Wanted: the fixed axle on which one hub of a wind-rolled rover turns, at up to 300 rpm. Twenty a year.

Measure z outboard from the inner face of the frame's end piece. That piece has a 16 mm reamed bore, 14 mm long, and an M4 bolt crossing it at z 7. Two 6001 bearings (bore 12, width 8) fill z 18 to 49 with a spacer between them. Then come a 4.5 mm collar and an M8 locknut, 9.2 mm high, tightened to 6 N m. That clamps the inner rings with about 4 kN. A cap closes the hub at z 66.

The hub pushes outboard with up to 85 N, and a drop puts 36 N across the hub at z 52. The axle must neither turn in the frame nor pull through it. It goes in from the inner side. Inboard of the frame's face there is room for a few millimetres. Sand and sun.

The drop load hardly matters: 36 N acts 34 mm beyond the root of the 12 mm journal and gives 7 MPa there. The nut decides. At the thread's 6.2 mm relief its 4 kN makes 4,000 / 30.2 = 132 MPa, which 7075-T6 carries easily and at a third of steel's weight.

A head of 22 × 2 mm bears on the frame's inner face and takes the outboard push. A 4.2 mm cross hole at z 7 lets the bolt stop rotation. The body is 15.96 mm, for a sliding fit, and ends at z 18 as the first bearing's shoulder.

The journal stops at 48.5, half a millimetre inside the last ring, so the collar presses on the ring and never on the shaft. The M8 thread runs to z 65, past the nut but short of the cap.

All diameters and the thread are turned in one chucking, so they run true to each other. The journal is held to 12 js6, ±0.0055 mm, for the bearings. Then the hole is drilled and the shaft anodised with the journal masked, since a coat of 10 µm would add about 10 µm to its diameter and make the rings too tight.

The model, in CadQuery:

```python
"""Stub shaft."""

import cadquery as cq

BEARING_BORE = 12
BEARING_W = 8
BEARING_Z = 18
SPACER_L = 15
STACK_END = BEARING_Z + 2 * BEARING_W + SPACER_L
SHAFT_HEAD_D, SHAFT_HEAD_L = 22, 2
SHAFT_D = 16
SHAFT_PLAY = 0.04
SHAFT_THREAD = 8
SHAFT_END = 65
RELIEF_D = 6.2
RELIEF_L = 2.5
JOURNAL_END = STACK_END - 0.5
CROSS_Z = 7
CROSS_HOLE = 4.2


def turned(profile):
    """A piece revolved about z from its (radius, z) corners."""
    return cq.Workplane("XZ").polyline(profile).close().revolve(360, (0, 0), (0, 1))


def shaft_profile():
    head, body, journal, thread, relief = (d / 2 for d in (SHAFT_HEAD_D, SHAFT_D - SHAFT_PLAY, BEARING_BORE, SHAFT_THREAD, RELIEF_D))
    return [(0, -SHAFT_HEAD_L), (head, -SHAFT_HEAD_L), (head, 0), (body, 0), (body, BEARING_Z - 0.5), (body - 0.5, BEARING_Z), (journal, BEARING_Z),
            (journal, JOURNAL_END - 0.5), (journal - 0.5, JOURNAL_END), (relief, JOURNAL_END), (relief, JOURNAL_END + RELIEF_L), (thread, JOURNAL_END + RELIEF_L),
            (thread, SHAFT_END - 1), (thread - 1, SHAFT_END), (0, SHAFT_END)]


cross_hole = (
    cq.Workplane("XZ", origin=(0, 0, CROSS_Z))
    .circle(CROSS_HOLE / 2)
    .extrude(SHAFT_HEAD_D / 2, both=True)
)
shaft = turned(shaft_profile()).cut(cross_hole)

result = shaft
```
